On a circuit board mill, a foot slides on the copper and sets the cutting depth; this plate is its upper half. Positions are from the spindle's axis, x right and y rear. Two upright pins, 6 mm thick, at (-25.5, -3) and (-25.5, 12.5) guide the foot in the head and must stand firmly in the plate. The spindle's 20 mm body passes through. A suction hose with a 21.4 mm soft cuff enters from above at (-58.5, 1.5). Below, the foot's body has an open air channel from x -66 to 8.5, y -13.5 to 10.5, which must be covered; its M3 screws come up at x -64.5, -38.5 and 8.5, y 19.5, and reach 5.5 mm. The board pushes up with 26 N on the spindle's axis, and the pin at y -3 takes it. The head's underside needs 1 mm of room above, and a fixed plate stands at y 32.5. Make 100 a year.

The 26 N acts 25.7 mm from the pin that takes it, so the plate bends and the pins need a deep hold. I mill it from 6061-T6, 89 x 43 x 9 mm. Across the two pin holes 31 mm of width remains, and 26 × 25.7 / (31 × 9² / 6) is only 1.6 N/mm². Thickness is there for the pins: their holes are reamed for a press fit over the full 9 mm.

The spindle's hole is 20.5 mm, a gap of 0.25 mm all round, so the foot moves freely while little air leaks past. The hose's cuff squeezes into a 21 mm seat with a lead-in, and an M3 set screw from the front edge holds it. Three M3 threads run right through for the body's screws.

The outline covers the whole air channel and ends 3 mm ahead of the fixed plate. Tumbling breaks the edges before anodising.

The model, in build123d:

```python
"""Foot plate. Here the spindle's axis stands at x 4.5, y -24.5, and z = 0 is the head's underside, 1 mm above the plate."""

from functools import cache
from build123d import *

FOOT_UP = 1
HEAD_X, HEAD_Y, HEAD_Z = 29, 167, 182
FRONT = -38
HOLDER_RIGHT = 21
SPINDLE_X, SPINDLE_Y, SPINDLE_D = 4.5, -24.5, 20
PIN_X = -21
MICROMETER_Y = -27.5
GUIDE_Y = -12
PIN_D = 6
SOLE_LEFT = -68
SOLE_REAR = 5
SOLE_PLATE_T = 9
SOLE_BODY_T = 18
SOLE_SEAM = -FOOT_UP - SOLE_PLATE_T
SOLE_Z = SOLE_SEAM - SOLE_BODY_T
HOSE_X = -54
HOSE_Y = -23
HOSE_ROOT = 21
LEAD_IN = 0.5
DRILL_POINT = 0.3
PITCH = {3: 0.5, 4: 0.7, 5: 0.8, 6: 1}
CLEARANCE = {3: 3.4, 4: 4.5, 5: 5.5, 6: 6.6}
COUNTERBORE = {3: 6, 4: 7.5, 5: 9.5, 6: 11}
CAP, BUTTON, SUNK, GRUB = "ISO4762", "ISO7380", "ISO10642", "ISO4026"
SUNK_HEAD = 2.24
DOWN = (0, 0, -1)
AHEAD = (0, -1, 0)


def facing(way, *points):
    """Places at these points whose z axis points that way."""
    return [Plane(origin=p, z_dir=way).location for p in points]


HERE = Location()
HEAD = Pos(HEAD_X, HEAD_Y, HEAD_Z)


def at(place, spots):
    """These spots of the machine, as the piece that stands at place sees them."""
    return Locations(*(place.inverse() * spot for spot in spots))


def spun(profile):
    """The solid of an outline of (radius, z) about the z axis."""
    corners = [p for p, before in zip(profile, [None, *profile]) if p != before]
    return Solid.revolve(Face(Wire.make_polygon([(r, 0, z) for r, z in corners])), 360, Axis.Z)


def hole(*profile):
    """A round hole down from z = 0 at each current location, by (diameter, depth) along its wall."""
    add(spun([(0, -profile[0][1]), *((d / 2, -depth) for d, depth in profile), (0, -profile[-1][1])]), mode=Mode.SUBTRACT)


def plain(d, depth):
    hole((d, 0), (d, depth))


def tapped(size, reach):
    """A blind thread for a screw that goes in by reach."""
    thread, core = reach + 2 * PITCH[size], size - PITCH[size]
    hole((size, 0), (size, thread), (core, thread), (core, thread + 2 * PITCH[size]), (0, thread + 2 * PITCH[size] + DRILL_POINT * core))


def seat(d, depth, through=False):
    """A bored seat with a lead-in; one that goes through has a lead-in at each end."""
    far = [(d, depth - LEAD_IN), (d + 2 * LEAD_IN, depth)] if through else [(d, depth)]
    hole((d + 2 * LEAD_IN, 0), (d, LEAD_IN), *far)


def slab(x0, x1, y0, y1, z0, z1, mode=Mode.ADD):
    with Locations((x0, y0, z0)):
        Box(x1 - x0, y1 - y0, z1 - z0, align=Align.MIN, mode=mode)


def turned(*profile):
    """A round piece from its outline of (diameter, z)."""
    with BuildSketch(Plane.XZ) as half:
        Polygon(*((d / 2, z) for d, z in profile), align=None)
    revolve(half.sketch, Axis.Z)


def hexagon(flats, z0, z1, mode=Mode.ADD):
    with BuildSketch(Plane.XY.offset(z0)) as outline:
        RegularPolygon(flats / 2, 6, major_radius=False)
    extrude(outline.sketch, z1 - z0, mode=mode)


@cache
def make_screw(kind, d, length):
    tip = 0.6 * PITCH[d]
    shank = [(0, -length), (d - 2 * tip, -length), (d, tip - length)]
    with BuildPart() as screw:
        if kind == CAP:
            head, top, key = {3: 5.5, 4: 7, 5: 8.5, 6: 10}[d], d, {3: 2.5, 4: 3, 5: 4, 6: 5}[d]
            turned(*shank, (d, 0), (head, 0), (head, 0.9 * d), (head - 0.2 * d, top), (0, top))
        elif kind == BUTTON:
            head, top, key = 1.9 * d, 0.55 * d, {3: 2, 4: 2.5}[d]
            with BuildSketch(Plane.XZ):
                with BuildLine():
                    Polyline((0.4 * d, top), (0, top), *((w / 2, z) for w, z in shank), (d / 2, 0), (head / 2, 0), (head / 2, 0.08 * d))
                    RadiusArc((head / 2, 0.08 * d), (0.4 * d, top), -1.1 * d)
                make_face()
            revolve(axis=Axis.Z)
        elif kind == SUNK:
            top, key = 0, {3: 2, 4: 2.5}[d]
            turned(*shank, (d, (1 - SUNK_HEAD) * d / 2), (SUNK_HEAD * d, 0), (0, 0))
        else:
            top, key = 0, d / 2
            turned(*shank, (d, 0), (0, 0))
        hexagon(key, top - 0.4 * d, top, Mode.SUBTRACT)
    return screw.part


class Screws:
    """A pattern of screws. spots lie on the face that they enter; grip is the thickness passed, sink the counterbore's depth."""

    def __init__(self, kind, size, length, grip, spots, sink=0, frames=(HERE,)):
        self.kind, self.size, self.length, self.grip, self.sink, self.own = kind, size, length, grip, sink, spots
        self.spots = [frame * spot for frame in frames for spot in spots]
        self.reach = length + sink - grip
        self.bought = f"{kind} M{size}x{length}"

    def seen(self, place, down=0):
        """The spots for the piece that stands at place; without a place, for a piece in the pattern's own frame."""
        return at(place or HERE, [spot * Pos(0, 0, -down) for spot in (self.spots if place else self.own)])

    def clear(self, place=None):
        d, head = CLEARANCE[self.size], SUNK_HEAD * self.size
        with self.seen(place):
            if self.kind == SUNK:
                hole((head, 0), (d, (head - d) / 2), (d, self.grip))
            elif self.sink:
                hole((COUNTERBORE[self.size], 0), (COUNTERBORE[self.size], self.sink), (d, self.sink), (d, self.grip))
            else:
                plain(d, self.grip)

    def tap(self, place=None, through=0):
        with self.seen(place, self.grip):
            plain(self.size, through) if through else tapped(self.size, self.reach)

    def threads(self, place=None):
        """The tapped holes of a bought unit."""
        spots = [(place or HERE).inverse() * spot for spot in (self.spots if place else self.own)]
        return [thread(spot, self.size, PITCH[self.size], -self.grip, -self.grip - self.reach - 1.5) for spot in spots]

    def copies(self):
        return [spot * Pos(0, 0, -self.sink) * make_screw(self.kind, self.size, self.length) for spot in self.spots]


def point(place, x=0, y=0, z=0):
    return [round(v, 3) for v in (place * Pos(x, y, z)).position]


def thread(place, d, pitch, z0, z1, male=False):
    return {"male": male, "d": d, "pitch": pitch, "from": point(place, z=z0), "to": point(place, z=z1)}


def set_screws(size, length, wall, spots, frames=(HERE,)):
    """Set screws whose tips stand wall below the spots."""
    return Screws(GRUB, size, length, 0, spots, wall - length, frames)


SOLE_SCREWS = Screws(CAP, 3, 20, SOLE_BODY_T, facing(DOWN, *((x, -5, SOLE_Z) for x in (-60, -34, 13))), 3.5, [HEAD])
HOSE_SCREW = set_screws(3, 4, HOSE_Y - FRONT - HOSE_ROOT / 2, facing(AHEAD, (HOSE_X, FRONT, SOLE_SEAM + SOLE_PLATE_T / 2)), [HEAD])

with BuildPart() as plate:
    slab(SOLE_LEFT, HOLDER_RIGHT, FRONT, SOLE_REAR, SOLE_SEAM, -FOOT_UP)
    with Locations((SPINDLE_X, SPINDLE_Y, -FOOT_UP)):
        plain(SPINDLE_D + 0.5, SOLE_PLATE_T)
    with Locations((HOSE_X, HOSE_Y, -FOOT_UP)):
        seat(HOSE_ROOT, SOLE_PLATE_T)
    with Locations((PIN_X, MICROMETER_Y, -FOOT_UP), (PIN_X, GUIDE_Y, -FOOT_UP)):
        plain(PIN_D, SOLE_PLATE_T)
    SOLE_SCREWS.tap(HEAD, SOLE_PLATE_T)
    HOSE_SCREW.tap(HEAD, HOSE_Y - FRONT)

result = plate.part
```
